Needed: the upright of a robot pedestal, 300 a year. It carries a six-axis welding arm whose torch must not wander as the arm folds and stretches.

- It stands on a floor plate whose upper face is 20 mm over the floor.
- It carries a 304 mm square top plate whose underside is 478 mm over the floor. Both plates are mild steel and stay on for good.
- Six M6 fixture screws pass through both plates on a 186 mm circle about the column's axis. Their heads need a clear 200 mm circle inside.
- Dead weight brings a steady 510 N m of bending, under which the upper end may lean 0.1 mrad.
- An emergency stop brings 2.5 kN m at the lower end and 1.2 kN m of twist. A crash may bring three times that.
- Workshop air, spatter.

Lean governs here, not strength. The clear circle of 200 mm asks for a hollow section, and a round tube is equally stiff whichever way the arm points. A 220 x 8 mm pipe leaves 204 mm inside.

Its second moment of area is 30 x 10⁶ mm⁴. The steady load leans it by 510,000 x 458/(205,000 x 30 x 10⁶) = 0.04 mrad, under half the allowance. The emergency moment gives 2,500,000/272,500 = 9 MPa, and a crash 28 MPa, so ordinary S235 is ample and welds well to both plates.

The length is the distance between the plates, 478 − 20 = 458 mm. Two square saw cuts are all the shaping needed. The tube has no holes or flanges, since weld beads round its ends do the joining.

The part in build123d (millimetres):

```python
"""Column, upright, with z = 0 at its lower end, 20 mm over the floor."""

import math
from build123d import *

WAYS = {"+X": (1, 0, 0), "-X": (-1, 0, 0), "+Y": (0, 1, 0), "-Y": (0, -1, 0), "+Z": (0, 0, 1), "-Z": (0, 0, -1)}
CUT = Mode.SUBTRACT


def spot(way, at, a=0, b=0):
    return Vector({"X": (at, a, b), "Y": (a, at, b), "Z": (a, b, at)}[way[1]])


def on(way, at, a=0, b=0, turn=0):
    """A place on a face, its z pointing out of it."""
    return Plane(spot(way, at, a, b), (0, 1, 0) if way[1] == "X" else (1, 0, 0), WAYS[way]).location * Rot(0, 0, turn)


def disc(d, a=0, b=0):
    return (((a + d / 2, b), (a - d / 2, b), (a + d / 2, b)),)


def sketch(way, at, path):
    """The face inside a closed path."""
    start, middle, end = path[0]
    if len(path) == 1:
        edges = [Edge.make_circle(math.dist(start, middle) / 2, Plane(on(way, at, (start[0] + middle[0]) / 2, start[1])))]
    else:
        edges = [Edge.make_three_point_arc(*(spot(way, at, *p) for p in run)) if run[1] else Edge.make_line(spot(way, at, *run[0]), spot(way, at, *run[2]))
                 for run in path]
    face = Face(Wire(edges))
    return face if face.normal_at().dot(Vector(WAYS[way])) > 0 else -face


def pad(axis, start, end, *paths, draft=0, mode=Mode.ADD):
    """Extrudes paths along an axis from one level to another, narrowing by the draft."""
    extrude([sketch(("+" if end > start else "-") + axis, start, path) for path in paths], abs(end - start), taper=draft, mode=mode)


PEDESTAL_HEIGHT = 500
PLATE, TOP_PLATE = 20, 22
COLUMN_LENGTH = PEDESTAL_HEIGHT - PLATE - TOP_PLATE
COLUMN, COLUMN_WALL = 220, 8

with BuildPart() as column:
    pad("Z", 0, COLUMN_LENGTH, disc(COLUMN))
    pad("Z", 0, COLUMN_LENGTH, disc(COLUMN - 2 * COLUMN_WALL), mode=CUT)

result = column.part
```
